A telescopic drive shaft gives 15 mm when its screwdriver bit meets a screw, and a spring pushes it out again. I need the piece between shaft and spring. Four a machine, 240 a year.

The 8 mm shaft slides in a spline nut with an outside diameter of 15 mm. With the shaft fully out, its end is flush with the nut's upper face; take that face as zero. Above it is a blind bore of 12.2 mm diameter, with its floor at 38 mm. The spring is 11.5 mm outside and 9.1 mm inside, presses on that floor, and must be 36 mm long with the shaft out. The shaft's end has an M4 thread, 12 deep, for a cap screw with a head 7 mm wide and 4 mm high.

The piece must stop the shaft at both ends of its 15 mm. The spring gives 32 to 56 N. A jammed bit can bring 400 N on to the inner stop.

One turned piece does three jobs: it carries the spring, keeps it straight, and makes both stops.

The flange is 11.5 mm across. It has to run inside the 12.2 mm bore, yet is wider than the 8 mm shaft, so it lands on the nut and stops the shaft going out. It is 2 mm thick, which leaves the spring its 36 mm below the bore's floor.

Only the M4 screw places the flange on the shaft, and the 4.5 mm hole lets it sit 0.25 mm off centre. At 12 mm it would have 0.1 mm a side in the bore, and could bind; at 11.5 mm it has 0.35 mm. Its chamfers are only 0.2 mm, which leaves the spring a flat 11.1 mm across. The middle of the spring's wire runs 5.15 mm from the axis, or 5.45 mm where the spring sits 0.3 mm to one side, and the flat reaches 5.55 mm.

The spigot is 8.5 mm, 0.3 mm clear of the spring all round. Its length sets the other stop. The screw's head meets the floor after 38 - 4 - 19 = 15 mm, so the whole piece is 19 mm long and the spigot 17. An M4 x 30 screw then reaches 11 mm into the shaft.

A 4.5 mm hole goes right through. In a jam, 400 N on the 23 mm² under the screw's head is 18 MPa, so free-cutting steel will do. It is turned from bright bar and blackened.

CAD program (FreeCAD, mm):

```python
"""Spring seat."""

import FreeCAD as App
import Part
from FreeCAD import Vector

CLEAR = {3: 3.4, 4: 4.5, 5: 5.5, 6: 6.6, 8: 9}
LEAD_IN = 0.2  # small, so that the spring's wire stands on the flange's flat

SPRING_SEAT = [(11.5, 2), (8.5, 17)]  # its flange stops on the nut, its screw's head on the bore's floor
SEAT_L = sum(n for _, n in SPRING_SEAT)


def spun(points):
    """Revolves (radius, z) points about z."""
    outline = Part.makePolygon([Vector(r, 0, z) for r, z in [*points, points[0]]])
    return Part.Face(outline).revolve(Vector(0, 0, 0), Vector(0, 0, 1), 360)


def stepped(steps, lead_in=LEAD_IN):
    """(radius, z) along the outside of a turned piece, with a chamfer on every outer corner."""
    points, z = [], 0
    for before, (d, length), after in zip([(0, 0), *steps], steps, [*steps[1:], (0, 0)]):
        r = d / 2
        points += [(r - lead_in, z), (r, z + lead_in)] if before[0] < d else [(r, z)]
        z += length
        points += [(r, z - lead_in), (r - lead_in, z)] if after[0] < d else [(r, z)]
    return [(0, 0), *points, (0, z)]


part = spun(stepped(SPRING_SEAT))
hole = Part.makeCylinder(CLEAR[4] / 2, SEAT_L)

result = part.cut(hole)
Part.show(result)
```
